This cover closes the rear end of a driverless carrier between its two corner panels. Behind it is the emergency lowering knob, so staff take it off with a hand tool.

Heights are from the floor, widths from the centre line. The corner panels begin at ±535 mm; the deck's skirt ends at 457 mm; below 150 mm the space belongs to the bumper. The outer face must lie flush with the corner panels, 62 mm outside the end wall. Four posts, 60 mm long with M6 threads, stand on that wall at ±315 mm, at heights of 210 and 375 mm. It carries no load but the odd knock. 30 a year, indoors, painted to match.

Posts of 60 mm and a face at 62 mm leave 2 mm for the sheet, so that is the thickness. A flat sheet over a metre wide would drum and bend when handled. I fold the top edge in by 18 mm and the foot by 14 mm, which stiffens it lengthwise and turns both long cut edges out of sight.

The panel is 1,066 mm wide and runs from 166 to 456 mm above the floor. That gives gaps of 2 mm at the corner panels and 1 mm under the deck's skirt. The four holes are 8 mm for M6 screws, so it can be moved by 1 mm each way to even the gaps out.

DC01 folds cleanly at an inside radius of 2 mm and takes paint well. Laser and press brake need no tool of their own, which suits 30 a year.

CAD program (build123d, mm):

```python
"""Rear panel. Its outer face lies on z = 0 and looks to +z; y is the height above the floor, x the distance from the centre line."""

import math
from build123d import *

PANEL_Z, PANEL_TOP = 166, 456
SHEET = 2  # thickness
END_PANEL_Y, END_SCREW_Y, END_SCREW_Z = 533, 315, (210, 375)
CHARGE_Z = 262
CHARGE_BLOCK = (310, 172, 20)
Z = Vector(0, 0, 1)
SIDES = (-1, 1)
CUT = Mode.SUBTRACT


def corner_edges(points, closed):
    """Lines through points; a third number rounds that corner."""
    spots, ends = [Vector(p[0], p[1]) for p in points], []
    for k, p in enumerate(points):
        here = spots[k]
        if len(p) > 2 and p[2]:
            a, b = (spots[k - 1] - here).normalized(), (spots[(k + 1) % len(spots)] - here).normalized()
            half = math.radians(a.get_angle(b)) / 2
            back = p[2] / math.tan(half)
            ends.append((here + a * back, here + (a + b).normalized() * (p[2] / math.sin(half) - p[2]), here + b * back))
        else:
            ends.append((here, None, here))
    edges = [Edge.make_three_point_arc(*e) for e in ends if e[1] is not None]
    pairs = zip(ends, ends[1:] + ends[:1] * closed)
    return edges + [Edge.make_line(a[2], b[0]) for a, b in pairs if (a[2] - b[0]).length > 1e-6]


def outline(*points):
    """A closed profile."""
    area = sum(a[0] * b[1] - a[1] * b[0] for a, b in zip(points, points[1:] + points[:1]))
    face = Face(Wire(corner_edges(points if area > 0 else points[::-1], True)))
    return face if face.normal_at().Z > 0 else -face


def folded(points, t):
    """The section of a sheet of thickness t that lies to the left of the line through points; inside bend radius t."""
    spots = [Vector(*p) for p in points]
    left = [Z.cross(b - a).normalized() for a, b in zip(spots, spots[1:])]
    near, far = [points[0]], [tuple(spots[0] + left[0] * t)[:2]]
    for spot, a, b in zip(spots[1:], left, left[1:]):
        outside = a.cross(b).Z > 0
        near.append((spot.X, spot.Y, 2 * t if outside else t))
        far.append((*tuple(spot + (a + b) * (t / (1 + a.dot(b))))[:2], t if outside else 2 * t))
    return outline(*near, points[-1], tuple(spots[-1] + left[-1] * t)[:2], *far[::-1])


def circles(spots, d):
    with Locations(*spots):
        Circle(d / 2, mode=CUT)


def panel_flanges(top, foot, top_reach, foot_reach):
    """Stiffening flanges along the top and the foot."""
    extrude(Plane.YZ * folded([(PANEL_TOP, -top_reach), (PANEL_TOP, 0), (PANEL_TOP - 10, 0)], SHEET), amount=top, both=True)
    extrude(Plane.YZ * folded([(PANEL_Z + 10, 0), (PANEL_Z, 0), (PANEL_Z, -foot_reach)], SHEET), amount=foot, both=True)


charging = False

with BuildPart() as p:
    with BuildSketch():
        with Locations((0, (PANEL_Z + PANEL_TOP) / 2)):
            Rectangle(2 * END_PANEL_Y, PANEL_TOP - PANEL_Z - 20)
        circles([(s * END_SCREW_Y, z) for s in SIDES for z in END_SCREW_Z], 8)
        if charging:
            with Locations((0, CHARGE_Z + 6)):
                RectangleRounded(CHARGE_BLOCK[0] + 6, CHARGE_BLOCK[1] + 6, 3, mode=CUT)
    extrude(amount=-SHEET)
    panel_flanges(END_PANEL_Y, END_PANEL_Y, 18, 14)

result = p.part
```
